- Job: passes the waist motor's torque to the hollow input sleeve of a robot's waist reducer.
- Datum: the sleeve's end face, z = 0, axis upright. The sleeve has a 110 mm spigot 5 mm high and six M8 threads on a 148 mm circle.
- Pinion: 26 teeth, module 3, 20°, axis 183 mm away, teeth from z = −2 to 22.
- Bearing: 120 × 150 × 16 mm, from z = 28 to 44, its outer ring held in the housing above.
- A fixed cable pipe, 100 mm across, passes through the middle.
- Pinion torque 30 N m, 74 N m at peak; this gear turns at up to 935 rpm in fluid grease.
- The shop hobs gears but can't grind their flanks.
- 2,500 a year.

A centre distance of 183 mm at module 3 leaves 2 × 183 / 3 − 26 = 96 teeth. At the peak the tooth force is 74 / 0.039 = 1,900 N. Over a 20 mm face that is 1,900 / (20 × 3) = 32 MPa before the tooth-form factor, so the face can be narrower than the pinion's 24 mm.

The gear is turned and hobbed from 16MnCr5, then case-hardened. Because the flanks stay as hobbed, each tooth is cut 0.15 mm thin, which allows for distortion in hardening.

A 110 mm recess, 6 mm deep, centres it on the sleeve. The upper hub is ground to 120 mm for the bearing, above a shoulder of 130 mm. The 104 mm bore clears the pipe by 2 mm all round. Counterbores 8.5 mm deep sink the M8 heads below the gear's face, well clear of the bearing.

The model, in CadQuery:

```python
"""Centre gear."""

import math
import cadquery as cq

SNUG = 0.005  # on the radius: a bearing's seat
CLEAR = {8: 9}
WAIST_MODULE = 3
WAIST_TEETH = (26, 96)
CENTRE_GEAR_BOLT_R = 74
FACE_WIDTH = 20
BACKLASH = 0.05


def polar(r, angle):
    return r * math.cos(math.radians(angle)), r * math.sin(math.radians(angle))


def spaced(count, first=0):
    return [first + 360 * k / count for k in range(count)]


def flank(module, teeth, r, backlash):
    """Half the angle that an involute tooth of 20 degrees fills at radius r."""
    involute = lambda a: math.tan(a) - a
    base = module * teeth / 2 * math.cos(math.radians(20))
    return math.degrees((math.pi / 2 - backlash / module) / teeth + involute(math.radians(20)) - involute(math.acos(min(base / r, 1))))


def toothed(module, teeth):
    """A spur gear's outline, with a tooth on +x."""
    root, tip = module * (teeth / 2 - 1.25), module * (teeth / 2 + 1)
    middle_r = (2 * root + tip) / 3
    outline = cq.Workplane("XY")
    for k, middle in enumerate(spaced(teeth)):
        spot = lambda r, side: polar(r, middle + side * flank(module, teeth, r, BACKLASH * module))
        start = spot(root, -1)
        outline = outline.lineTo(*start) if k else outline.moveTo(*start)
        outline = (
            outline.threePointArc(spot(middle_r, -1), spot(tip, -1))
            .lineTo(*spot(tip, 1))
            .threePointArc(spot(middle_r, 1), spot(root, 1))
        )
    return outline.close()


# the heads lie sunk, 8 clear of the bearing above them
rim = (
    toothed(WAIST_MODULE, WAIST_TEETH[1])
    .extrude(FACE_WIDTH)
    .faces(">Z")
    .workplane(origin=(0, 0, FACE_WIDTH))
    .hole(120)
    .polarArray(CENTRE_GEAR_BOLT_R, 0, 360, 6)
    .cboreHole(CLEAR[8], 15, 8.5)
)

profile = [
    (55.5, 0), (65, 0), (65, 28), (60 + 2 * SNUG, 28), (60 + 2 * SNUG, 43), (59.4, 44),
    (52, 44), (52, 6), (55, 6), (55, 0.5),
]
hub = cq.Workplane("XZ").polyline(profile).close().revolve(360, (0, 0, 0), (0, 1, 0))

result = rim.union(hub)
```
